When a motor runs a prosthetic thumb into something, a slip clutch must let go at 0.2 N m. You design its core, which sits on the gearmotor's shaft and clamps the driven cup. Datum: the lower end of the shaft's flat, z = 0, measuring up the shaft.

- The shaft is 3 mm with a flat 1 mm from its axis, and ends at z = 7.9. The core rests on the end of the flat.
- The cup's web lies from z = 1 to 2.6, with a 5.1 mm bore. Below the web the cup is 10.2 mm wide inside.
- On the web come a washer 1 mm thick, a disc spring 0.55 mm high when set, both for M5, and a thin M5 × 0.5 nut of 2.5 mm. Set to slip, they press with about 150 N.
- A turning part closes the room at z = 8.4.

The cup slips on the core's face now and then, dry and indoors. We need 20 of them a year.

Web, washer, spring and nut stack up to 5.65 mm. On a flange 1 mm thick that ends at z = 6.65, so the hub is 7.2 mm long: the nut has its full thread and the end stays 1.2 mm below the part that turns above it.

The flange is 10 mm across. It gives the web a full friction face and passes the cup's 10.2 mm bore.

The thread is M5 × 0.5. With the D bore of 3.03 mm inside, the fine thread leaves 0.68 mm of wall at its root, where the usual 0.8 pitch would leave 0.49. The fine pitch also makes the slip torque easier to set. The nut goes on with thread lock, as the slipping cup drags at it through washer and spring and could unscrew it.

The bore's flat drives the hub, and retaining compound keeps it on the shaft; no set screw fits in so thin a wall. Brass C360 cuts a clean fine thread. The hub is turned and threaded from bar and parted off, then drilled and broached for the flat. Both ends have 0.3 mm chamfers, so the nut starts easily.

CAD program (OpenSCAD, mm):

```openscad
// Drum hub. A slip clutch: its nut presses the release cup's web onto its flange through a disc spring.

$fn = 96;

BOND = 0.03;
EDGE_BREAK = 0.3;
SHAFT_D = 3;
SHAFT_FLAT = 1;
HUB_D = 10;
HUB_FLANGE = 1;
HUB_LENGTH = 7.2;
HUB_THREAD = [5, 0.5];
eps = 0.01;

// Takes the gearhead's 3 mm D shaft.
module shaft_bore() {
    difference() {
        circle(d = SHAFT_D + BOND);
        translate([-SHAFT_D, SHAFT_FLAT + BOND])
            square([2 * SHAFT_D, SHAFT_D]);
    }
}

module hub() {
    difference() {
        rotate_extrude()
            polygon([
                [0, 0],
                [HUB_D / 2 - EDGE_BREAK, 0],
                [HUB_D / 2, EDGE_BREAK],
                [HUB_D / 2, HUB_FLANGE],
                [HUB_THREAD[0] / 2, HUB_FLANGE],
                [HUB_THREAD[0] / 2, HUB_LENGTH - EDGE_BREAK],
                [HUB_THREAD[0] / 2 - EDGE_BREAK, HUB_LENGTH],
                [0, HUB_LENGTH]
            ]);
        translate([0, 0, -eps])
            linear_extrude(HUB_LENGTH + 2 * eps)
                shaft_bore();
    }
}

hub();
```
